A toy robot's left ankle tilts between two leg plates, whose inner faces are at y -16.2 and 21.1. The datum is the tilt axis, along y, with x outward and z up when the foot is flat. Each plate ends in a 7 mm radius about this axis and rises inward from it, so the ankle may reach past the plates beyond that end. It tilts from a quarter turn out to 40 degrees past flat. A 6.7 mm pivot pin enters from the front and ends at y -10.6; a groove 0.8 mm deep runs round it at y -12.6, for a locking screw. The tilt servo's 12.2 mm wide case has its base at y -10.2, its ears' front faces at y 8.3, and spans z -6 to 16.8; its ear holes are at z 19.3 and -8.5, and its lead leaves the lower end. The foot servo hangs shaft down at (16.5, -2.5), with its ears resting at z -3.5 and holes at y -11 and 16.8. The foot lies below z -12. Swung out a quarter turn, the robot rolls: the floor is then the plane x -17.5, the wheel touches at y -2.5, and this part must prop the robot behind and catch it in front when it brakes. Nothing may pass z 23. Servos stall at 0.18 N m. 150 a year.

One PLA print joins two servos, a pivot and a skid. It prints on its base, so that the layers run along the skid, which is bent each time the robot brakes.

The tilt servo slides from behind into a cradle with walls 4.7 and 3.9 mm thick. Its lead passes along a groove in the floor as it slides in, and ends up in front of the floor. A lower ear screw would break into that groove, so one screw in a bridge over the case holds it, and the bridge stops at z 21.6. The foot servo drops into an open pocket beside it and takes two screws.

A 10.4 mm hub behind the front cheek holds the pivot pin, and a screw from the inner side locks it.

The skid is a 4 x 3.4 mm bar from y -32 to 28. Its heel reaches the floor plane at the back. Its toe stops 0.8 mm short, so it doesn't drag while the robot drives.

CAD program (CadQuery, mm):

```python
"""Left ankle."""

import cadquery as cq

SLIP = 0.2
RUN = 0.3
PILOT_D = 1.6  # for 2 mm tapping screws
SINK_D = 4.8
LEAD_IN = 0.4
SERVO_L, SERVO_W, SERVO_H = 22.8, 12.2, 32.5  # the height is to the spline's tip
SERVO_NEAR = 6
SERVO_FAR = SERVO_L - SERVO_NEAR
SERVO_MID = SERVO_L / 2 - SERVO_NEAR
EAR_Z = 18.5
EAR_T = 2.5
EAR_PITCH = 27.8
EAR_HOLES = (SERVO_MID - EAR_PITCH / 2, SERVO_MID + EAR_PITCH / 2)
LEAD_W = 3.6
LEAD_ROOT = 1.2
LEAD_WAY_W, LEAD_WAY_DEPTH = LEAD_W + 4 * SLIP, LEAD_ROOT + 2 * RUN
POCKET = SERVO_W / 2 + SLIP  # half the width of a servo's pocket
HORN_WEB = 1
HORN_TOP = SERVO_H + HORN_WEB
HORN_SKIN = 1.4
HORN_SINK = 1.6
FOOT_OFFSET, FOOT_Y, SOLE = 16.5, -2.5, -19
TYRE_D = 68
ANKLE_Z = TYRE_D / 2 - FOOT_OFFSET
ANKLE_BASE, ANKLE_TOP, ANKLE_INNER = -11.2, 15.5, -11
ANKLE_FRONT, ANKLE_REAR, CHEEK_T = -15.8, 19.5, 2.4
CHEEK_OUTER, CHEEK_KNEE, CHEEK_NECK = 18.7, -1.5, 4.5
POST_INNER, POST_OUTER, POST_TOP = 20, 24.4, -2
CRADLE_FRONT, WALLS_REAR = -5, 17
BRIDGE_W, BRIDGE_DEPTH, BRIDGE_TOP = 16.6, 6.5, 21.6
TILT_SERVO_Y = -10.2
FOOT_SERVO_Z = SOLE + HORN_SINK + HORN_SKIN + HORN_TOP
SKID_T, SKID_H, SKID_UNDER = 3.4, 4, -15
SKID_FRONT, SKID_REAR, HEEL_START, HEEL_L = -32, 28, 8, 5
TOE_LIFT, TOE_RAMP, TOE_L, TOE_START = 0.8, 1, 3, -18  # the toe's runner, which just clears the floor as the robot drives
PIVOT_D, PIVOT_HUB, PIVOT_END = 7, 10.4, TILT_SERVO_Y - 2 * SLIP  # the leg's bore, and the hub behind the cheek
PIN_D, PIN_GROOVE, PIN_SCREW_Y, PIN_SCREW_L = PIVOT_D - RUN, 0.8, PIVOT_END - 2, 6
PIN_SCREW_X = PIN_GROOVE - PIN_D / 2 - PIN_SCREW_L


def block(x, y, z):
    """A box between two limits on each axis."""
    size = (abs(x[1] - x[0]), abs(y[1] - y[0]), abs(z[1] - z[0]))
    return cq.Workplane("XY").box(*size, centered=False).translate((min(x), min(y), min(z)))


def about(width, middle=0):
    return middle - width / 2, middle + width / 2


def bore(d, start, way, depth):
    return cq.Workplane(cq.Plane(origin=start, normal=way)).circle(d / 2).extrude(depth)


def mouth(d, start, way):
    """The lead-in chamfer of a bore."""
    return cq.Workplane(obj=cq.Solid.makeCone(d / 2 + LEAD_IN, d / 2, LEAD_IN, cq.Vector(*start), cq.Vector(*way)))


def flare(width, length, place):
    """The lead-in chamfer of a pocket, whose mouth is at place and looks along z."""
    return (
        cq.Workplane("XY", origin=place)
        .workplane(offset=-LEAD_IN)
        .rect(width, length)
        .workplane(offset=LEAD_IN)
        .rect(width + 2 * LEAD_IN, length + 2 * LEAD_IN)
        .loft()
    )


behind_cheek, tilt_seat = ANKLE_FRONT + CHEEK_T, TILT_SERVO_Y + EAR_Z
foot_seat, floor, toe = FOOT_SERVO_Z - EAR_Z - EAR_T, -SERVO_NEAR - SLIP, TOE_LIFT - ANKLE_Z

# Skid: a bar forward, whose toe catches the robot when it brakes, and a heel on which it leans when it rolls
skid = (
    cq.Workplane("XY", origin=(0, 0, ANKLE_BASE))
    .polyline([
        (SKID_UNDER, SKID_FRONT), (SKID_UNDER + SKID_H, SKID_FRONT), (SKID_UNDER + SKID_H, SKID_REAR), (-ANKLE_Z, SKID_REAR),
        (-ANKLE_Z, SKID_REAR - HEEL_L), (SKID_UNDER, HEEL_START), (SKID_UNDER, TOE_START), (toe, SKID_FRONT + TOE_RAMP + TOE_L),
        (toe, SKID_FRONT + TOE_RAMP),
    ])
    .close()
    .extrude(SKID_T)
    .edges("|Z")
    .filter(lambda e: e.Center().y < SKID_FRONT + TOE_RAMP + 0.1 or e.Center().y > SKID_REAR - 0.1)
    .fillet(1.2)
)

# Front cheek
cheek = (
    cq.Workplane("XZ", origin=(0, ANKLE_FRONT, 0))
    .polyline([
        (ANKLE_INNER, ANKLE_BASE), (CHEEK_OUTER, ANKLE_BASE), (CHEEK_OUTER, CHEEK_KNEE), (CHEEK_NECK, CHEEK_KNEE + CHEEK_OUTER - CHEEK_NECK),
        (CHEEK_NECK, ANKLE_TOP), (ANKLE_INNER, ANKLE_TOP),
    ])
    .close()
    .extrude(-CHEEK_T)
)
ankle = skid.union(cheek)

# Cradle of the tilt servo: floor, two walls, and a bridge for its ear screw; both leads rise in front of it
bridge = (
    block(about(BRIDGE_W), (tilt_seat - BRIDGE_DEPTH, tilt_seat), (ANKLE_TOP, BRIDGE_TOP))
    .edges("|Y and >Z")
    .chamfer(3.5)
)
pocket = (
    block(about(2 * POCKET), (TILT_SERVO_Y, tilt_seat), (0, SERVO_FAR + RUN))
    .edges("|Y and >Z")
    .chamfer(0.8)
)
ankle = (
    ankle
    .union(block(about(2 * POCKET), (CRADLE_FRONT, tilt_seat), (ANKLE_BASE, floor)))
    .union(block((ANKLE_INNER, -POCKET), (behind_cheek, WALLS_REAR), (ANKLE_BASE, ANKLE_TOP)))
    .union(block((POCKET, FOOT_OFFSET - POCKET), (CRADLE_FRONT, WALLS_REAR), (ANKLE_BASE, ANKLE_TOP)))
    .union(bridge)
    .cut(pocket)
    .cut(bore(PILOT_D, (0, tilt_seat, EAR_HOLES[1]), (0, -1, 0), BRIDGE_DEPTH))
    .cut(block(about(LEAD_WAY_W), (CRADLE_FRONT, tilt_seat), (floor - LEAD_WAY_DEPTH, floor)))  # its lead slides in along this groove
)

# Hub of the pivot pin, and the screw that locks the pin
hub = (
    cq.Workplane("YZ", origin=(-POCKET, 0, 0))
    .polyline([
        (behind_cheek, behind_cheek - PIVOT_END - PIVOT_HUB / 2), (PIVOT_END, -PIVOT_HUB / 2),
        (PIVOT_END, PIVOT_HUB / 2), (behind_cheek, PIVOT_HUB / 2),
    ])
    .close()
    .extrude(POCKET + PIVOT_HUB / 2)
)
ankle = (
    ankle
    .union(hub)
    .cut(bore(PIN_D + SLIP, (0, ANKLE_FRONT, 0), (0, 1, 0), PIVOT_END - ANKLE_FRONT))
    .cut(mouth(PIN_D + SLIP, (0, ANKLE_FRONT, 0), (0, 1, 0)))
    .cut(bore(PILOT_D, (ANKLE_INNER, PIN_SCREW_Y, 0), (1, 0, 0), -ANKLE_INNER))
    .cut(bore(SINK_D - 2 * SLIP, (ANKLE_INNER, PIN_SCREW_Y, 0), (1, 0, 0), PIN_SCREW_X - ANKLE_INNER + 3 * SLIP))
)

# Seat of the foot servo, with a low outer wall that ends in a post
post = (
    block((POST_INNER, POST_OUTER), (ANKLE_FRONT, behind_cheek), (ANKLE_BASE, POST_TOP))
    .edges("|Z and <Y")
    .chamfer(1)
)
ankle = (
    ankle
    .union(block((FOOT_OFFSET - POCKET, POST_OUTER), (behind_cheek, CRADLE_FRONT), (ANKLE_BASE, foot_seat)))
    .union(block((POCKET, POST_OUTER), (CRADLE_FRONT, ANKLE_REAR), (ANKLE_BASE, foot_seat)))
    .union(block((FOOT_OFFSET + POCKET, POST_OUTER), (behind_cheek, ANKLE_REAR), (ANKLE_BASE, POST_TOP)))
    .union(post)
    .cut(block(about(2 * POCKET, FOOT_OFFSET), about(SERVO_L + 2 * SLIP, FOOT_Y + SERVO_MID), (ANKLE_BASE, foot_seat)))
    .cut(flare(2 * (POCKET - LEAD_IN), SERVO_L + 2 * SLIP, (FOOT_OFFSET, FOOT_Y + SERVO_MID, foot_seat)))
)
for y in EAR_HOLES:
    ankle = ankle.cut(bore(PILOT_D, (FOOT_OFFSET, FOOT_Y + y, foot_seat), (0, 0, -1), foot_seat - ANKLE_BASE))

result = ankle
```
